We need the gear that turns the driven axle of a robot vacuum cleaner, 200,000 a year, running greased inside a small closed housing. All sizes are from the point where the axle crosses the vertical drive shaft at 90 degrees: the mating acetal bevel gear on that shaft has 18 teeth of module 0.5 at 20 degrees, lies 3.2 to 5.6 mm above and drives 1:1 with 16 mN m, 80 at stall; the shaft's 3.2 mm head ends 2.5 mm above; and the housing's inner walls stand 5.94 to 6 mm to each side. The axle is a 2 mm steel pin, knurled where the gear sits, and is free to slide sideways in its bearings, yet the mesh must keep its depth.

Bevel teeth push each other apart: at stall the tooth force is about 80 / 4 = 20 N, and about 5 N acts along the axle, which nothing else holds. So I let the gear locate itself. Its hub runs from wall to wall, 11.7 mm long, and leaves about 0.1 mm on each side. That sets the depth of mesh without washers or shims.

On its way to the far wall the hub must pass under the drive shaft's head. It is 4 mm across at its end and 4.1 mm under the head, which leaves 0.4 mm.

Only the half that carries the teeth grips the axle, with a 1.98 mm bore; the rest is opened to 2.15 mm and more, so the axle slides in easily before the press begins. I mould it in nylon, because its mate is acetal. A groove 0.5 mm deep round the hub keeps the gate's stub below the back face.

The cone that leads into the grip starts at 2.15 mm, where the wider bore ends, and narrows from there to 1.98 mm, so the mould's core draws out freely. A lead-in 0.2 mm deep would open to 2.38 mm inside the wider bore, and leave a ring 0.11 mm deep that locks the core in.

The part in FreeCAD (millimetres):

```python
"""Crown gear. Its hub reaches from wall to wall of the housing, and so sets the depth of the mesh within 0.1.
The origin is the point where shaft and axle cross; z runs along the axle, toward the toothed end."""

from math import acos, cos, pi, radians, sin, tan
import FreeCAD as App
import Part
from FreeCAD import Vector

DRAFT = 1.0
RIB_DRAFT = 0.6
PRESSED = 1.98
RUNNING = 2.15
GATE_RELIEF = 0.5
MODULE = 0.5
PRESSURE = 20
ADDENDUM = 0.9
BACKLASH = 0.1
Z_MITRE = 18
MITRE_FRONT, MITRE_BACK, MITRE_END, MITRE_HUB = 3.2, 5.6, 5.85, 4.6  # the first three measured from the point where shaft and axle cross, the last the hub's diameter
UP = Vector(0, 0, 1)
CENTRE = Vector(0, 0, 0)


def lean(rise, angle=DRAFT):
    return abs(rise) * tan(radians(angle))


def post(d, root, tip, draft=RIB_DRAFT):
    """A drafted post along z, d across at the tip."""
    radii = (d / 2 + lean(tip - root, draft), d / 2)
    return Part.makeCone(*(radii if tip > root else radii[::-1]), abs(tip - root), Vector(0, 0, min(root, tip)))


def bore(d, low, high, mouth=0.25, draft=0.0):
    """A bore for a shaft, with a lead-in at both ends; d holds at the low end."""
    wide = d / 2 + lean(high - low, draft)
    section = [(0, low), (d / 2 + mouth, low), (d / 2, low + mouth), (wide, high - mouth), (wide + mouth, high), (0, high), (0, low)]
    return Part.Face(Part.makePolygon([Vector(x, 0, z) for x, z in section])).revolve(CENTRE, UP, 360)


def involute(angle):
    return tan(angle) - angle


def tooth_angle(teeth, shift, r, thinned=BACKLASH / 2):
    """Half the angle that a tooth takes up at the radius r."""
    pitch_r, pressure = MODULE * teeth / 2, radians(PRESSURE)
    thick = MODULE * (pi / 2 + 2 * shift * tan(pressure)) - thinned
    return thick / (2 * pitch_r) + involute(pressure) - involute(acos(min(1, pitch_r * cos(pressure) / r)))


def mitre_teeth():
    """A straight bevel wheel of 45 degrees, with its apex at the origin and a tooth on +x. On the back cone a tooth is that of a spur gear of 1.41 times the teeth."""
    teeth = Z_MITRE / cos(pi / 4)
    cone = MODULE * teeth / 2
    root, foot, tip = cone - 1.25 * MODULE, cone * cos(radians(PRESSURE)) + 0.02, cone + ADDENDUM * MODULE

    def flank(r, side):
        angle = side * tooth_angle(teeth, 0, r, 0.8 * BACKLASH)
        return r * cos(angle) - cone, r * sin(angle)

    def place(share, u, v):
        """The point u, v of the tooth's section, at a share of the cone's length."""
        return Vector((cone + u) * cos(pi / 4), v, (cone - u) * cos(pi / 4)) * share

    sections = []
    x, y = flank(foot, 1)
    for share in (0.55, 1.35):
        base = [place(share, u, v) for u, v in ((x, y), (root - cone - 0.2, y + 0.03), (root - cone - 0.2, -y - 0.03), (x, -y))]
        rising = [place(share, *flank(r, -1)) for r in (foot, (foot + tip) / 2, tip)]
        falling = [place(share, *flank(r, 1)) for r in (tip, (foot + tip) / 2, foot)]
        edges = [Part.LineSegment(a, b).toShape() for a, b in zip(base, base[1:])]
        edges.append(Part.Arc(*rising).toShape())
        edges.append(Part.LineSegment(rising[-1], falling[0]).toShape())
        edges.append(Part.Arc(*falling).toShape())
        sections.append(Part.Wire(edges))
    tooth = Part.makeLoft(sections, True, True)
    slope = root / (2 * cone - root)
    wheel = Part.makeCone(slope * MITRE_FRONT, slope * MITRE_BACK, MITRE_BACK - MITRE_FRONT, Vector(0, 0, MITRE_FRONT))
    wheel = wheel.multiFuse([tooth.rotated(CENTRE, UP, i * 360 / Z_MITRE) for i in range(Z_MITRE)])
    return wheel.common(post(2 * tip * cos(pi / 4), MITRE_BACK, MITRE_FRONT)).removeSplitter()


gear = mitre_teeth()
gear = gear.cut(post(MITRE_HUB + 3, MITRE_BACK, MITRE_BACK - GATE_RELIEF, 10))  # the gate lies in this groove
gear = gear.fuse(post(MITRE_HUB, MITRE_BACK - GATE_RELIEF, MITRE_END)).removeSplitter()
gear = gear.fuse(post(4, MITRE_FRONT, -MITRE_END)).removeSplitter()
gear = gear.cut(post(RUNNING, -MITRE_END, 0))
gear = gear.cut(bore(PRESSED, 0, MITRE_END, (RUNNING - PRESSED) / 2))  # the lead-in starts as wide as the running bore ends, so that the mould's core draws out

result = gear.removeSplitter()
Part.show(result)
```
